Please design the large gear that carries and drives a toy's propeller. It turns freely on a fixed steel spindle, 1.49 mm thick.

Depths count from the lower face of a bearing flange above it. That flange is 5 mm across and takes the lift, 0.2 N; inside 3.3 mm diameter the bearing has shields and an inner ring that must not be touched. Below, a plastic boss 4.4 mm across lies 8.8 to 9.3 mm down, as the toy floats, and the gear rests on it when the toy is held. When the toy, 20 g, drops upright from up to 1.5 m, the flange comes down on the gear, and the gear on the boss.

The acetal pinion has 9 teeth, module 0.4, 20 degrees, profile shift +0.3, tip 4.6 mm. Its axis is 7.2 mm away, and its teeth run from above the flange to 2.6 mm down. The ratio is 3 to 1.

The propeller's hub takes up 3.5 to 8.2 mm down, and its bore will follow your shape. It needs 1.2 mN m at 12,600 rpm against the toy's turning body, 3.3 at most. Grease is applied once. We build 300,000 a year.

Three to one against 9 teeth means 27. A profile shift of -0.3 balances the pinion's +0.3 and keeps the centres at 7.2 mm. The peak load on a tooth is small, 3.3 mN m / 5.4 mm = 0.6 N, so a moulded nylon gear with a 2 mm face will do, and nylon runs well on acetal.

A long sleeve does the rest. Its 1.6 mm bore runs greased on the spindle for the full length and keeps the propeller from wobbling. Overall the part is 8.8 mm long, the shortest distance between flange and boss, so an upright landing passes through the gear and spares the bearing's balls. Drops from 1.5 m must still show that the sleeve's lower end stands this.

On top stands a ring 0.2 mm high, 3.4 mm inside and 5 mm outside. It passes the lift to the flange and stays off the bearing's shields and inner ring.

Below the teeth, a hub 4.6 mm across ends in a shoulder that seats the propeller. From there the sleeve is 3.7 mm across with one flat, which carries the torque. The web is hollowed from below to 0.9 mm, close to the thickness of the toothed rim, so that it shrinks evenly.

CAD program (CadQuery, mm):

```python
"""Gear. The top of the teeth is at z = 0, with the thrust ring above it and the sleeve below."""

import math
import cadquery as cq

FLANGE_D = 5
MODULE = 0.4
GEAR_TEETH = 27
SHIFT = 0.3
BACKLASH = 0.08
GEAR_D, GEAR_FACE, GEAR_WEB, GEAR_RIM_R = 11.3, 2, 0.9, 3.8
GEAR_BORE, GEAR_HUB_D, GEAR_HUB_L, GEAR_L = 1.6, 4.6, 3.3, 8.6  # greased in its bore and on its lower end
THRUST_RING_BORE, THRUST_RING_T = 3.4, 0.2  # greased; it carries the propeller's lift to the lower bearing's flange
SLEEVE_D = 3.7
SLEEVE_FLAT = 1.55


def polar(radius, angle):
    return radius * math.cos(math.radians(angle)), radius * math.sin(math.radians(angle))


def turned(profile):
    """A solid of revolution from (radius, height) corners."""
    return cq.Workplane("XZ").polyline(profile).close().revolve(360, (0, 0, 0), (0, 1, 0))


def teeth(count, shift, tip_d):
    """Involute teeth, 20 degrees; one points along -x."""
    angle = math.radians(20)
    pitch_r = MODULE * count / 2
    base_r, root_r, tip_r = pitch_r * math.cos(angle), pitch_r - MODULE * (1.25 - shift), tip_d / 2
    mid_r = (base_r + tip_r) / 2
    thick = MODULE * (math.pi / 2 + 2 * shift * math.tan(angle)) - BACKLASH / 2

    def flank(r, side, tooth):
        roll = math.acos(min(base_r / r, 1))
        half = thick / (2 * pitch_r) + math.tan(angle) - angle - math.tan(roll) + roll
        return polar(r, 180 + tooth * 360 / count + side * math.degrees(half))

    wheel = cq.Workplane("XY").moveTo(*flank(root_r, -1, 0))
    for tooth in range(count):
        wheel = (
            wheel.lineTo(*flank(base_r, -1, tooth))
            .threePointArc(flank(mid_r, -1, tooth), flank(tip_r, -1, tooth))
            .threePointArc(flank(tip_r, 0, tooth), flank(tip_r, 1, tooth))
            .threePointArc(flank(mid_r, 1, tooth), flank(base_r, 1, tooth))
            .lineTo(*flank(root_r, 1, tooth))
            .threePointArc(flank(root_r, 0, tooth + 0.5), flank(root_r, -1, tooth + 1))
        )
    return wheel.close()


web_recess = (
    turned([(0, -GEAR_WEB), (GEAR_RIM_R, -GEAR_WEB), (GEAR_RIM_R + 0.05, -GEAR_FACE), (0, -GEAR_FACE)])
    .faces(">Z")
    .edges()
    .fillet(0.3)
)
hub = turned([(0, 0), (GEAR_HUB_D / 2, 0), (GEAR_HUB_D / 2 - 0.05, -GEAR_HUB_L), (0, -GEAR_HUB_L)])

# Round, with one flat that drives the propeller.
sleeve = (
    cq.Workplane("XY")
    .circle(SLEEVE_D / 2)
    .extrude(-GEAR_L)
    .cut(cq.Workplane("XY").center(SLEEVE_FLAT + 1, 0).rect(2, SLEEVE_D).extrude(-GEAR_L))
    .faces("<Z")
    .edges()
    .chamfer(0.2)
)
thrust_ring = cq.Workplane("XY").circle(FLANGE_D / 2).circle(THRUST_RING_BORE / 2).extrude(THRUST_RING_T)
bore = GEAR_BORE / 2

result = (
    teeth(GEAR_TEETH, -SHIFT, GEAR_D)
    .extrude(-GEAR_FACE)
    .cut(web_recess)
    .union(hub)
    .union(sleeve)
    .union(thrust_ring)
    .cut(turned([(0, 0), (bore + 0.12, 0), (bore, -0.25), (bore, -GEAR_L), (0, -GEAR_L)]))
)
```
